Inside a disinfecting robot's drum, this level piece carries the air-treatment stage and its electronics, and takes the push of the filter sealed from below. Origin on the drum's axis, y to the rear, mm.

- Four posts, 20 × 20, at x = ±140, y = -108 and 112. It is lowered over them.
- Brackets on the posts: M4 threads at x = ±140, y = -77 and 81.
- The stage, 225 across and 234 over its four ears, rises through the middle. Its 254 mm base plate stops underneath, with M4 screws at radius 137, at 45 degrees to the axes.
- M3 units: on top at (165, ±55); (-127 and -177, 34 and -66); (-122, 151) and (-109, 161). Below at (-165, 15 and -47).
- Cable trunk: 24 mm grommet at (-165, 62).
- Covers: inside radius 218. The front bows from y = -152 in the middle to -143.5 at x = ±139, then turns into corners of inside radius 65 about (±131, -79).
- Load: 580 N upward, 1.3 kN at worst.
- 200 a year.

This is a flat ring with many holes, so it is laser cut from sheet, then drilled and tapped in a jig. I choose 5 mm 5052 aluminium: it is light so high in the robot, and gives M4 screws seven turns of thread, so no nuts are needed.

The outside radius is 202 mm, 16 mm inside the covers. The front is cut straight at y = -136, which leaves the same gap in the middle. Towards the sides the cover curves back, and the gap narrows to 5 mm at the plate's corners, x = ±149. That still clears.

The throat is 238 mm wide. The stage passes with 2 mm beside its ears and 6.5 mm elsewhere, while its base plate still laps the rim by 8 mm. The four M4 threads outside the throat draw that plate up.

Square openings of 22 mm pass the posts with 1 mm each side. At worst, 1.3 kN shared by four brackets is 325 N each, carried close beside the posts. The 4.5 mm bracket holes leave room to shift the plate into line before tightening.

CAD program (FreeCAD, mm):

```python
"""Bulkhead."""

import math

import FreeCAD as App
import Part
from FreeCAD import Vector

DECK_T = 5
POST_W = 20
POST_X = 140
POST_Y = (-108, 112)
BULKHEAD_R = 202
BULKHEAD_FRONT = -136
THROAT_D = 238
GUARD_SCREW_R = 137
ANGLE_HOLE = 21
GROMMET_D = 24
CLEAR = {3: 3.4, 4: 4.5, 5: 5.5, 6: 6.6, 8: 9}
AIR_BOARD, AIR_AT, AIR_TURN = (110, 60), (-152, -16), -90
SUPPLY_AT = (165, 0)
DUST_AT = (-165, -16)
DOOR_SWITCH_AZ = 126.5
DOOR_SWITCH_R = 194
EARS = {"cliff": 15, "supply": 55, "dust": 31, "imu": 21, "speaker": 42, "door": 8}  # half the distance between two screws


def polar(r, azimuth):
    return (r * math.cos(math.radians(azimuth)), r * math.sin(math.radians(azimuth)))


def circle_of(r, count, start=0):
    return [polar(r, start + k * 360 / count) for k in range(count)]


def both(*points):
    """Each point on the left, then on the right."""
    return [(s * x, y) for x, y in points for s in (1, -1)]


def four(x, y, centre=(0, 0)):
    return [(centre[0] + i * x, centre[1] + j * y) for j in (-1, 1) for i in (1, -1)]


def pair(centre, half, azimuth=0):
    dx, dy = polar(half, azimuth)
    return [(centre[0] + s * dx, centre[1] + s * dy) for s in (1, -1)]


def placed(points, centre, turn=0):
    """Points of a board that is turned and set down with its middle on centre."""
    placement = App.Placement(Vector(*centre, 0), App.Rotation(Vector(0, 0, 1), turn))
    return [tuple(placement.multVec(Vector(*p, 0)))[:2] for p in points]


POSTS = both(*((POST_X, y) for y in POST_Y))
ANGLE_SCREWS = [(x, y - math.copysign(POST_W / 2 + ANGLE_HOLE, y)) for x, y in POSTS]
AIR_HOLES = four(AIR_BOARD[0] / 2 - 5, AIR_BOARD[1] / 2 - 5)
AIR_SCREWS = placed(AIR_HOLES, AIR_AT, AIR_TURN)
SUPPLY_SCREWS, DUST_SCREWS = pair(SUPPLY_AT, EARS["supply"], 90), pair(DUST_AT, EARS["dust"], 90)
DOOR_SWITCH_SCREWS = pair(polar(DOOR_SWITCH_R, DOOR_SWITCH_AZ), EARS["door"], DOOR_SWITCH_AZ + 90)
GUARD_SCREWS = circle_of(GUARD_SCREW_R, 4, 45)
TRUNK = (-165, 62)
FAR = 1200


def holes(points, d):
    """Cylinders along z that cut through holes."""
    return [Part.makeCylinder(d / 2, 2 * FAR, Vector(x, y, -FAR)) for x, y in points]


def block(x, y, z):
    """A box between three pairs of coordinates."""
    return Part.makeBox(x[1] - x[0], y[1] - y[0], z[1] - z[0], Vector(x[0], y[0], z[0]))


BULKHEAD_TAPS = {3: AIR_SCREWS + SUPPLY_SCREWS + DUST_SCREWS + DOOR_SWITCH_SCREWS, 4: GUARD_SCREWS}


def tapped(taps):
    return [hole for size, points in taps.items() for hole in holes(points, size)]


part = Part.makeCylinder(BULKHEAD_R, DECK_T)
part = part.cut(block((-FAR, FAR), (-FAR, BULKHEAD_FRONT), (-1, DECK_T + 1)))
half = POST_W / 2 + 1
cuts = [block((x - half, x + half), (y - half, y + half), (-FAR / 2, FAR / 2)) for x, y in POSTS]
cuts += holes([(0, 0)], THROAT_D)
cuts += holes(ANGLE_SCREWS, CLEAR[4])
cuts += holes([TRUNK], GROMMET_D)
cuts += tapped(BULKHEAD_TAPS)

result = part.cut(cuts)
Part.show(result)
```
